Seen from the front, a panel switch shows its lever and one fixing round it. This is the fixing.

1. It screws onto a nickel-plated bushing, thread 15/32-32, 11.91 mm with a pitch of 0.794 mm; the internal thread is class 2B.
2. It clamps the panel against a nut behind, and is tightened with the fingers only.
3. It must hide a 12.7 mm panel hole, even with the bushing 0.43 mm off the hole's centre.
4. Up to 2.5 mm of the bushing's length is free for it.
5. It is handled often and stays in view, indoors. Its edges must be smooth.
6. 200,000 are needed a year.

Hiding the hole takes a radius of 6.35 + 0.43 = 6.78 mm. The ring is 14.4 mm across; inside its 0.25 mm edge chamfer the flat face reaches 6.95 mm, so it still bears by about 0.2 mm on the worst side.

For the fingers, 56 straight serrations run along the rim, 0.15 mm deep. Being straight, they are cut in one push through a serrated die, with no separate knurling on a lathe.

The ring is cold formed from C260 brass wire, tapped and nickel plated to match the bushing. At 2.0 mm thick it has 2.5 pitches of thread. Both ends of the thread are countersunk by 0.15 mm, so it starts either way round.

The part in CadQuery (millimetres):

```python
"""Face ring."""

import cadquery as cq

THREAD_D = 11.91
NUT_SINK = 0.15
RING_D, RING_H, RING_CHAMFER = 14.4, 2.0, 0.25
KNURLS, KNURL_DEPTH = 56, 0.15

ring = (
    cq.Workplane("XY")
    .circle(RING_D / 2)
    .extrude(RING_H)
    .edges("%CIRCLE")
    .chamfer(RING_CHAMFER)
    .faces(">Z")
    .workplane()
    .hole(THREAD_D)
    .edges("%CIRCLE")
    .edges(cq.selectors.RadiusNthSelector(0))
    .chamfer(NUT_SINK)
)

knurls = (
    cq.Workplane("XY")
    .polarArray(RING_D / 2, 0, 360, KNURLS)
    .polygon(4, 2 * KNURL_DEPTH)
    .extrude(RING_H)
)

result = ring.cut(knurls)
```
